Design the roller that carries a small robot's rubber tracks; 140 are needed a year. It turns on two sealed bearings, 5 × 16 × 5, on a 5 mm axle whose shoulder and clip stand 34.2 mm apart. The track is 38 wide. Along the middle of its inner face runs a row of lugs, 9 wide and 3.5 high, which must keep it from wandering sideways. One roller on each side presses on the track's ribbed outer face instead. The next axle can come as near as 31 mm. A kerb may hit with 80 N, and the wheel works in wet soil from 5 to 45 °C.

Wet soil and rubber ask for something that neither rusts nor needs paint, and acetal turns quickly from bar. At 28 mm diameter, neighbours keep 3 mm apart when the axles are closest. The width of 34 leaves 0.2 mm of end play.

A groove 10 wide and 20 in diameter takes the lugs with 0.5 mm to spare at each side and under their tips. Two treads, each 12 wide, remain beside it, and they also run on the ribs.

Each end has a bearing seat 5 deep. It is bored 0.09 under the bearing's 16 mm, because acetal outgrows steel by about 0.04 between 20 and 45 °C and half the grip must remain. The bore between is 13, which leaves a 1.5 mm shoulder behind each outer ring. With the axle's clip outside, no bearing can walk out even if the press fit tires.

CAD program (build123d, mm):

```python
"""Wheel. Road wheel, idler and snub roller: two treads, a groove for the lugs, a bearing seat at each end."""

from build123d import *

WHEEL_D, WHEEL_W = 28, 34
WHEEL_GROOVE_D, WHEEL_GROOVE_W, WHEEL_BORE = 20, 10, 13
WHEEL_BEARING = (5, 8.5, 9.2, 16, 5)  # 625, sealed: bore, inner ring, outer ring's bore, outside, width
WHEEL_PRESS = 0.09  # half of it is left at 45 C; shoulders and the axle's clip hold the bearings as well


def outline(*corners):
    """A polygon of (x, y) or (x, y, corner radius)."""
    with BuildSketch() as shape:
        with BuildLine():
            Polyline(*[c[:2] for c in corners], close=True)
        make_face()
        for x, y, radius in (c for c in corners if len(c) == 3):
            fillet(shape.vertices().sort_by_distance((x, y, 0))[0], radius)
    return shape.sketch


def lathe_part(*corners):
    """A solid turned about z from its half section (radius, z)."""
    with BuildPart() as part:
        with BuildSketch(Plane.XZ):
            add(outline(*corners))
        revolve(axis=Axis.Z)
    return part.part


seat, deep = (WHEEL_BEARING[3] - WHEEL_PRESS) / 2, WHEEL_BEARING[4]
r, tread = WHEEL_D / 2, (WHEEL_W - WHEEL_GROOVE_W) / 2
half = [(WHEEL_BORE / 2, deep), (seat, deep), (seat, 0.5), (seat + 0.5, 0), (r - 0.5, 0), (r, 0.5), (r, tread), (WHEEL_GROOVE_D / 2, tread)]

result = lathe_part(*half, *[(x, WHEEL_W - z) for x, z in half[::-1]])
```
